On a teaching robot, a shelf with a computer and touchscreen hangs forward over a lidar. One of these pieces stands at each side of the shelf, near its rear edge.

Datum: the rear hole in the deck, at the deck's top.

- Deck: 2.3 mm thick, with 3.4 mm holes at 0 and 60 mm forward.
- Shelf: 3 mm thick, its underside 97.2 mm up. An M3 countersunk screw comes down 17 mm forward, and the M3 stud of a screen post 8 mm behind.
- Room: nothing may stand more than 13 mm behind the datum, where the shelf ends.
- The lidar scans 82 mm above the deck; hide as little of its view as possible.
- Load: 0.6 kg shared by two, and a 20 N push on the screen 100 mm forward, taken by one.
- 400 a year.

The shelf overhangs far forward, so the piece must resist tipping while hiding little from the lidar. A flat frame does both: a rear upright and a sloping front leg, with windows between, cut from 7.9 mm plate in 6061.

The legs stand 25 mm apart at the foot. A 20 N push acts 110 mm ahead of the upright, so the front leg takes 20 x 110 / 25 = 88 N. On its 35 mm² that is under 3 MPa. But the lower window is no triangle, so the legs bend too, and that counts for more. Were the upright to take the whole 20 x 110 = 2200 N mm alone, its 7.9 x 4.5² / 6 = 27 mm³ would see about 82 MPa, a third of the 240 MPa at which 6061-T6 yields.

The plate's thickness comes from the threads in its top edge: an M3 leaves 2.5 mm on each side. The upper window steps round both threads, which are 7 mm deep.

The foot is a 4 mm strip running forward to the front deck hole, with plain holes for screws and nuts. Laser cutting makes the outline in one pass; only the edge holes need a jig.

CAD program (FreeCAD, mm):

```python
"""Shelf support, seen from the side. The rear deck hole is at x = -51, forward is -x, and y rises from the deck's top."""

import math
import FreeCAD as App
import Part
from FreeCAD import Vector


def grid(xs, ys):
    return [(x, y) for x in xs for y in ys]


def both(value):
    return (-value, value)


T23 = 2.28
T79 = 7.94
PITCH = {2.5: 0.45, 3: 0.5, 4: 0.7, 5: 0.8, 6: 1, 8: 1.25}
CLEAR = {2.5: 2.9, 3: 3.4, 4: 4.5, 5: 5.5, 6: 6.6}
LOWER_TOP, COLUMN_HEIGHT = 28.5, 60
UPPER_UNDER = LOWER_TOP + COLUMN_HEIGHT
UPPER_TOP = UPPER_UNDER + T23
SHELF_X = (-163, -38)
SHELF_UNDER = 188
SCREEN_X = -100.5
SCREEN_HOLES = grid(both(57.5), both(78.5))  # 7 inch panel, 115 x 157
SCREEN_POSTS = [(SCREEN_X + x, y) for x, y in SCREEN_HOLES]
SUPPORT_HEIGHT, SUPPORT_FOOT_X, SUPPORT_TOP_X = SHELF_UNDER - UPPER_TOP, (-111, -51), -68


def bore(d, at, along, depth, blind=False):
    holes = [Part.makeCylinder(d / 2, depth, Vector(*at), Vector(*along))]
    if blind:
        holes.append(Part.makeCylinder((d - PITCH[d]) / 2, depth + 2 * PITCH[d], Vector(*at), Vector(*along)))
    return holes


def rounded(corners, radius):
    """A polygon whose corners are (x, y)."""
    points = [Vector(x, y, 0) for x, y in corners]
    ends = []
    for before, p, after in zip([points[-1]] + points[:-1], points, points[1:] + [points[0]]):
        a, b = (before - p).normalize(), (after - p).normalize()
        half = math.acos(a.dot(b)) / 2
        reach = radius / math.tan(half)
        middle = p + (a + b).normalize() * (radius / math.sin(half) - radius)
        ends.append((p + a * reach, middle, p + b * reach))
    edges = []
    for (a, middle, b), (following, _, _) in zip(ends, ends[1:] + [ends[0]]):
        edges.append(Part.Arc(a, middle, b).toShape())
        edges.append(Part.makeLine(b, following))
    return Part.Face(Part.Wire(edges))


SUPPORT_REAR, SUPPORT_FOOT = SHELF_X[1] - 0.5, 4
SUPPORT_BORES = []
for x in SUPPORT_FOOT_X:
    SUPPORT_BORES += bore(CLEAR[3], (x, 0, T79 / 2), (0, 1, 0), SUPPORT_FOOT)
for x in (SUPPORT_TOP_X, SCREEN_POSTS[2][0]):
    SUPPORT_BORES += bore(3, (x, SUPPORT_HEIGHT, T79 / 2), (0, -1, 0), 7, True)

top, upright = SUPPORT_HEIGHT, SUPPORT_REAR - 4.5
outline = rounded([(-121, 0), (SUPPORT_REAR, 0), (SUPPORT_REAR, top), (-80, top), (-56, 70), (-68, SUPPORT_FOOT), (-121, SUPPORT_FOOT)], 0.5)
windows = [
    rounded([(-63.5, SUPPORT_FOOT), (upright, SUPPORT_FOOT), (upright, 55), (-52.3, 65.5)], 0.8),
    rounded([(upright, 62), (upright, top - 13), (-46.5, top - 10), (-46.5, top - 3.5), (-63, top - 3.5), (-63, top - 12.5)], 0.8),
]

p = outline.extrude(Vector(0, 0, T79))
for window in windows:
    p = p.cut(window.extrude(Vector(0, 0, T79)))
for hole in SUPPORT_BORES:
    p = p.cut(hole)

result = p.removeSplitter()
Part.show(result)
```
